Job: the hatch leaf in a mast's work platform. A climber pushes it up from the ladder; shut, it is floor.

Measure x from the hinge line toward the ladder, y from the middle, z from the top of the supporting frame.
- Frame edges: x = 14 and 534, y = ±360. The leaf rests on all four.
- Surrounding floor: 5 mm thick, edges at x = 559 and y = ±385. The leaf must lie flush with it.
- Hinge lugs: 26 mm long, centred on x = 0, from y = ±170 to ±174, with weld at their feet.
- A catch hooks over the front edge of the open leaf, which must be at x = 549.
- Two stiffening ribs, at y = ±115, and two hinge straps are welded on; together they weigh 1.4 kg.

Load 1,500 N. Lifting at the front edge must take less than 80 N. It needs a grip for a hand, and must shed rain and snow. 60 a year.

The floor around it fixes the thickness at 5 mm, so weight has to come out of the area. A plain sheet of 545 × 750 would weigh 16 kg. I laser-cut 73 staggered diamonds of 90 × 36 into S235 plate, which removes 29% of it. The leaf then weighs 11.3 kg, and with ribs and straps the push at the front edge is about 63 N. The diamonds also drain the leaf and give a boot grip.

A solid border stays all round, where the leaf bears on the frame: 15 mm of lap at the sides and front, 10 at the back. Gaps of 10 mm to the neighbouring floor keep it from jamming on zinc or ice.

Notches at the back edge clear the hinge lugs by 6 mm, which leaves room for their welds. A slot of 110 × 30 behind the front edge takes a gloved hand; it ends before the frame, so fingers pass through. The front corners are rounded to 10 mm.

CAD program (CadQuery, mm):

```python
"""Deck trapdoor."""

import cadquery as cq

SHEET_R = 10
MESH_T, DIAMOND, MESH_PITCH, MESH_RIM = 5, (90, 36), (112, 46), 25
TRAP_EDGE = 4
TRAP_HINGE = 26
TRAP_HINGE_Y, TRAP_NOTCH, HAND_SLOT = 170, 6, (110, 30)
HINGE_LUG_W, HINGE_LUG_T = 26, 4
DECK_BACK = -910
JOIST_Y = 380
HEADER_X = -330
FLOOR_GAP = 5
DECK_TRAP_L, DECK_TRAP_W = HEADER_X - FLOOR_GAP - DECK_BACK - TRAP_HINGE, 2 * (JOIST_Y - FLOOR_GAP)


def meshed(plate, x, length, width):
    """The plate with the staggered diamonds that fit in a field whose middle is at x."""
    across, along = int((length - DIAMOND[0]) / MESH_PITCH[0]), int((width - DIAMOND[1]) / MESH_PITCH[1])
    spots = [(x + i * MESH_PITCH[0] / 2, j * MESH_PITCH[1] / 2) for i in range(-across, across + 1) for j in range(-along, along + 1) if (i + j) % 2 == 0]
    diamond = (
        cq.Workplane("XY")
        .polyline([(DIAMOND[0] / 2, 0), (0, DIAMOND[1] / 2), (-DIAMOND[0] / 2, 0), (0, -DIAMOND[1] / 2)])
        .close()
        .extrude(MESH_T)
        .val()
    )
    return plate.cut(cq.Workplane("XY").pushPoints(spots).eachpoint(lambda spot: diamond.moved(spot)))


length = DECK_TRAP_L
width = DECK_TRAP_W

field = length - HAND_SLOT[1] - 4 * MESH_RIM
notch_y = TRAP_HINGE_Y + HINGE_LUG_T / 2

door = (
    cq.Workplane("XY", origin=(TRAP_EDGE, 0, 0))
    .box(length - TRAP_EDGE, width, MESH_T, centered=(False, True, False))
    .edges("|Z and >X")
    .fillet(SHEET_R)
)
notches = (
    cq.Workplane("XY")
    .pushPoints([(0, -notch_y), (0, notch_y)])
    .rect(HINGE_LUG_W + 2 * TRAP_NOTCH, HINGE_LUG_T + 2 * TRAP_NOTCH)
    .extrude(MESH_T)
)
hand_slot = (
    cq.Workplane("XY")
    .center(length - 1.5 * MESH_RIM - HAND_SLOT[1] / 2, 0)
    .slot2D(*HAND_SLOT, angle=90)
    .extrude(MESH_T)
)
door = door.cut(notches).cut(hand_slot)

result = meshed(door, 1.5 * MESH_RIM + field / 2, field, width - 2 * MESH_RIM)
```
